Fingers hook under this grip to lift one side of a loaded canner, with 180 N upward about 45 mm from a wall at 121 °C. The datum is the point where a horizontal radial axis leaves the wall, a vertical cylinder of 156.5 mm radius; on that axis stands a stud 10 mm across and 20 mm long, tapped M5 for 13 mm, which takes a 20 mm pan head screw with a 9.5 mm head over a washer 10 mm across and 0.5 mm thick. The lid's skirt and handle begin 24 mm above the axis, the grip may reach 95 mm from the wall, and 200,000 are needed a year.

Against a wall at 121 °C many thermoplastics soften, so I choose phenolic, compression moulded.

- **Back:** it is curved to the wall's 156.5 mm radius, so one screw holds the handle and it cannot turn.
- **Socket:** 21 mm deep over the 20 mm stud, which takes the lift. The screw's seat is 30 mm from the wall, which puts 9.5 mm of thread into the stud.
- **Screw load:** the handle tips about its top edge, 11 mm above the axis, so the pull is 180 × 45 / 11 = 740 N.
- **Grip:** it projects 74 mm and is 55 mm wide. A hollow underneath takes the fingers, and a foot running 68 mm below the axis keeps them off the hot wall.

The mould parts at the widest line. Slides form the back and the end recess, with draft on their cores. Pockets in the back thin the heavy sections, and the thread stays in the metal stud.

The part in CadQuery (millimetres):

```python
"""Pot handle."""

import cadquery as cq
from math import radians, tan

BORE = 305
POT_H = 274
SHEET = 4
POT_R = BORE / 2 + SHEET
RECESS_D, CORNER_R, SOFT_R, GRIP_START, GRIP_END = 10.5, 4, 1, -10, 80
POT_GRIP = [(-72, 12, 7, 46, 0.5), (6, 24, 27.5, 69, 5), (16, 19, 22, 63, 4)]
POT_GRIP_TOP = [(-12, 11.5), (40, 12.5), (76, 16.5)]
TRAY_X, TRAY = 16, [(9, 14.5, 16, 56, 4), (16.5, 17.5, 19, 59, 4.5)]
HOLLOW_MID = [(-14, -68), (0, -68), (12, -66), (21, -49), (28, -26), (34, -15), (42.5, -9.5), (53.5, -10), (65.5, -15.5), (78, -23)]
HOLLOW_SIDE = [(-14, -68), (-5, -68), (3, -64), (8.5, -44), (16, -21), (22, -5), (33, 3), (47, -1), (57, -12.5), (70, -28)]
HOLLOW_HALF, HOLLOW_FLOOR, HOLLOW_R = 29, -80, 2.5
SOCKET_PLAY = 0.3
POT_SCREW_HOLE = 5.5
POT_SCREW_X = 30
STUD_D = 10
STUD_SOCKET_L = 21
DRAFT, PIN_DRAFT = 1, 0.6
BACK_PITCH, BACK_POCKET, BACK_DEEP = 27, (8, 14, 3), 24
FOOT_POCKET = [(-4, -36, (20, 52, 4)), (13, -29, (17, 37, 4))]


def plan(root, tip, reach, bulge, start):
    """A handle's outline from above: straight flanks and an arched end."""
    back = root + (tip - root) * start / reach
    outline = (
        cq.Workplane("XY")
        .moveTo(reach, tip)
        .lineTo(start, back)
        .lineTo(start, -back)
        .lineTo(reach, -tip)
        .threePointArc((reach + bulge, 0), (reach, tip))
        .wire()
    )
    face = cq.Face.makeFromWires(outline.val())
    corners = cq.Workplane(obj=face).vertices(">X").vals()
    return face.fillet2D(CORNER_R, corners).outerWire()


def grip(rows, start=GRIP_START):
    """A block through the outlines of the rows, creased at each."""
    outlines = [plan(*sizes, start).moved(cq.Location((0, 0, z))) for z, *sizes in rows]
    return cq.Workplane(obj=cq.Solid.makeLoft(outlines, True))


def core_pin(d, x0, x1):
    """A drafted hole on a handle's screw axis, d across at x0."""
    mouth = d / 2 + abs(x1 - x0) * tan(radians(PIN_DRAFT))
    return (
        cq.Workplane("XY")
        .polyline([(x0, 0), (x1, 0), (x1, mouth), (x0, d / 2)])
        .close()
        .revolve(360, (0, 0, 0), (1, 0, 0))
    )


def rounded(width, height, radius):
    """A rectangle with round corners."""
    return cq.Sketch().rect(width, height).vertices().fillet(radius)


def is_underside(face):
    """The hollow's face is the only one that is large in all three directions."""
    box = face.BoundingBox()
    return min(box.xlen, box.ylen, box.zlen) > 40


def pot_handle_body():
    sections = [
        cq.Workplane("XZ", origin=(0, y, 0))
        .spline(curve)
        .lineTo(curve[-1][0], HOLLOW_FLOOR)
        .lineTo(curve[0][0], HOLLOW_FLOOR)
        .close()
        .val()
        for y, curve in ((HOLLOW_HALF, HOLLOW_SIDE), (0, HOLLOW_MID), (-HOLLOW_HALF, HOLLOW_SIDE))
    ]
    hollow = cq.Workplane(obj=cq.Solid.makeLoft(sections))
    handle = grip(POT_GRIP).cut(hollow)
    handle = handle.faces().filter(is_underside).edges("not <X").fillet(HOLLOW_R)

    # the top sweeps up toward the tip
    first, middle, last = POT_GRIP_TOP
    above = last[1] + 2 * SHEET
    top = (
        cq.Workplane("XZ", origin=(0, HOLLOW_HALF, 0))
        .moveTo(*first)
        .threePointArc(middle, last)
        .lineTo(last[0], above)
        .lineTo(first[0], above)
        .close()
        .extrude(2 * HOLLOW_HALF)
    )
    handle = handle.cut(top).faces(">Z").edges("not <X").fillet(SOFT_R)
    handle = handle.cut(grip(TRAY, TRAY_X))

    # the back saddles the wall, so one screw holds it
    pot = (
        cq.Workplane("XY", origin=(-POT_R, 0, 0))
        .transformed(rotate=(0, 0, 180))
        .cylinder(POT_H, POT_R)
    )
    return handle.cut(pot)


def pot_handle_cores():
    """The stud's socket with the hollows in the back, and the end recess with the screw's hole."""
    socket = core_pin(STUD_D + SOCKET_PLAY, STUD_SOCKET_L, -SHEET)
    foot = (
        cq.Workplane("YZ")
        .placeSketch(*[rounded(*outline).moved(cq.Location((0, z, x))) for x, z, outline in FOOT_POCKET])
        .loft()
    )
    pockets = (
        cq.Workplane("YZ", origin=(-SHEET, 0, 0))
        .placeSketch(*[rounded(*BACK_POCKET).moved(cq.Location((y, 0, 0))) for y in (-BACK_PITCH / 2, BACK_PITCH / 2)])
        .extrude(BACK_DEEP, taper=DRAFT)
    )
    screw = core_pin(POT_SCREW_HOLE, STUD_SOCKET_L, POT_SCREW_X)
    recess = core_pin(RECESS_D, POT_SCREW_X, GRIP_END)
    return socket, foot, pockets, screw, recess


handle = pot_handle_body()
for core in pot_handle_cores():
    handle = handle.cut(core)

result = handle
```
